- Surrounds a thruster's propeller, guides water through it and keeps fingers off the tips.
- Datum: the shaft's axis and the plane of four 5 mm support rods at 90 degrees. The rods end 59.5 mm from the axis, each with an M3 thread for a 5.5 mm screw head, 3 mm high, on a 7 x 0.5 washer. They go in from outside.
- The propeller is 101.2 mm across. Its tips sweep from 17.5 to 29.5 mm aft of the rods. Water enters from ahead.
- The propeller's nut ends 50.2 mm aft and should stay inside.
- A finger guard goes on the outlet with six M3 screws on a 113 mm circle, one in line with a rod.
- The boat's plate is 65 mm from the axis.
- 49 N of thrust on this piece; sea water, 0 to 40 °C. Keep it light.
- 500 a year, with no money for moulds.

With no mould to pay for, this is a lathe job. Acetal tube turns cleanly, doesn't corrode and weighs half as much as aluminium: about 285 g here.

The throat is 103 mm, 0.9 mm clear of the tips. It stays cylindrical from 11 to 30 mm aft of the rods, so the gap is even over the whole blade. From 20 to 0 °C acetal takes about 0.1 mm off that gap. Ahead, a bell mouth opens to a 128 mm rim, 1 mm short of the plate. Aft, the bore widens gently to slow the jet, then flares to the outlet, 51 mm behind the rods.

The rods pass through 5.1 mm holes. Recesses 8 mm across sink the screw heads about 0.5 mm below the surface, and their floors are level with the rod ends, so the washers hold the duct.

At the outlet face the flare is already wider than 113 mm. The guard's threads therefore start 5 mm in, behind 5 mm mouths, where there is wall round them.

The model, in CadQuery:

```python
"""Duct. z = 0 is the outlet face and z runs ahead, so the plane of the rods (struts here) is at z = 51."""

import math
import cadquery as cq

BREAK = 0.3  # broken edges
PITCH = {3: 0.5, 4: 0.7, 6: 1.0}  # ISO coarse threads
POINT = 140  # drills' point angle
DUCT_D, EXIT_D, THROAT_D = 128, 121, 103
DUCT_L = 62
EXIT_LAND = 1.8
FLARE_D, FLARE_L, FLARE_R = 107.2, 8, 13  # the rounded mouth behind the diffuser
THROAT_FROM, THROAT_TO = 21, 40
LIP_R = 2.2
GUARD_PCD, GUARD_HOLES, GUARD_MOUTH_D = 113, 6, 5
GUARD_MOUTH_L, GUARD_M, GUARD_THREAD = 5, 3, 7
RECESS_D, RECESS_R = 8, 59.5  # counterbores of the duct screws, and their floors from the axis
STRUTS = 4
STRUT_AT = 51
STRUT_HOLE_D = 5.1


def drilled_depth(m, thread):
    return thread + 2 * PITCH[m]


def tapped_hole(m, thread):
    """A blind tapped hole, from z = 0 downward."""
    core, depth = (m - PITCH[m]) / 2, drilled_depth(m, thread)
    return (
        cq.Workplane("XZ")
        .polyline([(0, 0), (0, -depth - core / math.tan(math.radians(POINT / 2))), (core, -depth), (core, -thread), (m / 2, -thread), (m / 2, 0)])
        .close()
        .revolve(360, (0, 0), (0, 1))
    )


def duct_section():
    """The duct's foil: bell mouth, throat, diffuser and a rounded exit."""
    lip = cq.Vector(DUCT_D / 2 - LIP_R, DUCT_L - LIP_R)
    across, along = lip.x - THROAT_D / 2, lip.y - THROAT_TO
    bell_r = (across**2 + along**2 - LIP_R**2) / (2 * (across - LIP_R))
    bell_end = lip + (lip - cq.Vector(THROAT_D / 2 + bell_r, THROAT_TO)).normalized() * LIP_R
    return (
        cq.Workplane("XZ")
        .moveTo(EXIT_D / 2 - EXIT_LAND, 0)
        .lineTo(EXIT_D / 2 - BREAK, 0)
        .lineTo(EXIT_D / 2, BREAK)
        .lineTo(DUCT_D / 2, lip.y)
        .threePointArc((lip.x + LIP_R * math.cos(math.pi / 2), DUCT_L), (bell_end.x, bell_end.y))
        .radiusArc((THROAT_D / 2, THROAT_TO), -bell_r)
        .lineTo(THROAT_D / 2, THROAT_FROM)
        .lineTo(FLARE_D / 2, FLARE_L)
        .radiusArc((EXIT_D / 2 - EXIT_LAND, 0), -FLARE_R)
        .close()
    )


duct = duct_section().revolve(360, (0, 0), (0, 1))

recess = cq.Workplane("YZ", origin=(RECESS_R, 0, STRUT_AT)).circle(RECESS_D / 2).extrude(DUCT_D / 2 - RECESS_R + 1)
strut_hole = cq.Workplane("YZ", origin=(RECESS_R, 0, STRUT_AT)).circle(STRUT_HOLE_D / 2).extrude(-(RECESS_R - THROAT_D / 2))
for k in range(STRUTS):
    angle = 360 * k / STRUTS
    duct = duct.cut(recess.rotate((0, 0, 0), (0, 0, 1), angle))
    duct = duct.cut(strut_hole.rotate((0, 0, 0), (0, 0, 1), angle))

# holes for a guard
guard_mouth = cq.Workplane("XY").circle(GUARD_MOUTH_D / 2).extrude(GUARD_MOUTH_L)
guard_hole = (
    tapped_hole(GUARD_M, GUARD_THREAD)
    .union(guard_mouth)
    .rotate((0, 0, 0), (1, 0, 0), 180)
    .translate((0, GUARD_PCD / 2, GUARD_MOUTH_L))
)
for k in range(GUARD_HOLES):
    duct = duct.cut(guard_hole.rotate((0, 0, 0), (0, 0, 1), 360 * k / GUARD_HOLES))

result = duct
```
